- Right-handed propeller for the starboard main thruster of an underwater vehicle; its port partner turns the other way.
- Must push well in both directions.
- Motor: 0.8 N m at 3,100 rpm, 1.4 N m at peak. Expected thrust with the duct: 88 N.
- Duct throat: 112 mm.
- Shaft: 7.98 mm, with a cross pin 3 mm thick and 16 mm long. Datum is the pin's axis.
- An M6 nut and washer tighten from aft; the shaft steps down to its thread 15 mm aft of the pin.
- Fixed parts stand 4.5 mm ahead of the pin and 16.5 mm aft of it. The aft one is a hub 32 mm across, with a 17 mm bore that takes the washer and nut.
- Sand and weed in sea water.
- 100 a year.

Equal push both ways rules out a cambered blade, so back and face are like arcs and both edges are rounded to 1 mm. Three wide-tipped blades suit a duct. They reach a diameter of 109 mm, 1.5 mm short of the throat all round. The pitch is 74 mm, which at 3,100 rpm advances 3.8 m/s, somewhat faster than the 3.1 m/s jet that 88 N calls for.

I print it in PA12 powder: 100 a year of each hand don't repay two moulds. If the blades took all 88 N, each would carry 29 N about 21 mm out from the hub. On a root some 28 mm wide and 4.3 mm thick that is about 14 MPa, under a third of the nylon's strength.

The hub is 18 mm long and tapers from 36 to 32 mm, to meet the fixed hub aft. A slot in its front face drops over the pin, and the nut pulls it home. At peak torque the pin presses on the nylon with about 10 MPa.

The model, in CadQuery:

```python
"""Main propeller right. Kaplan blades; hand 1 is right-handed. z points ahead, and the pin's axis lies at z = -4.5."""

import math
import cadquery as cq

THROAT, LEAD = 112, 74
TIP_GAP = 1.5
HUB_D = 32
PROP_HUB = (-20, -2)
PIN_AT = -4.5


def spaced(count, first=0):
    return [first + 360 * k / count for k in range(count)]


SHAFT_D, CHROME = 7.92, 0.03  # the seal's track and the propeller's seat are 7.98 over their hard chrome
BLADES, BLADE_ROWS = 3, [(0.22, 0.42, 4.6), (0.45, 0.64, 3.8), (0.7, 0.86, 2.8), (0.88, 0.94, 2.3), (1.02, 0.9, 2)]  # radius and chord in tip radii; thickness
BLADE_EDGE = 1  # both edges are rounded to this thickness


def blade_section(plane, chord, thick):
    """Back and face are alike, since the propeller works both ways."""
    edge = BLADE_EDGE / 2
    end = chord / 2 - edge
    return (
        cq.Workplane(plane)
        .moveTo(-end, -edge)
        .threePointArc((0, -thick / 2), (end, -edge))
        .tangentArcPoint((end, edge), relative=False)
        .threePointArc((0, thick / 2), (-end, edge))
        .tangentArcPoint((-end, -edge), relative=False)
        .close()
        .val()
    )


hand = 1

tip, (aft, fore) = THROAT / 2 - TIP_GAP, PROP_HUB

sections = []
for share, chord, thick in BLADE_ROWS:
    slope = math.atan(LEAD / (2 * math.pi * share * tip))
    plane = cq.Plane(
        origin=(share * tip, 0, (aft + fore) / 2),
        xDir=(0, math.cos(slope), -math.sin(slope)),
        normal=(1, 0, 0),
    )
    sections.append(blade_section(plane, chord * tip, thick))
blade = cq.Workplane(obj=cq.Solid.makeLoft(sections))

propeller = (
    cq.Workplane("XZ")
    .polyline([(0, aft), (HUB_D / 2, aft), (HUB_D / 2 + 2, fore), (0, fore)])
    .close()
    .revolve(360, (0, 0), (0, 1))
)
for a in spaced(BLADES, 30):
    propeller = propeller.union(blade.rotate((0, 0, 0), (0, 0, 1), a))
propeller = propeller.intersect(cq.Workplane("XY").circle(tip).extrude(2 * abs(aft), both=True))
propeller = propeller.cut(
    cq.Workplane("XY").circle(SHAFT_D / 2 + CHROME + 0.15).extrude(2 * abs(aft) + 2, both=True)
)
propeller = propeller.cut(
    cq.Workplane("XY", origin=(0, 0, PIN_AT - 1.5)).box(17, 3.3, 10, centered=(True, True, False))
)  # for the drive pin
if hand > 0:
    propeller = propeller.mirror("XZ")

result = propeller
```
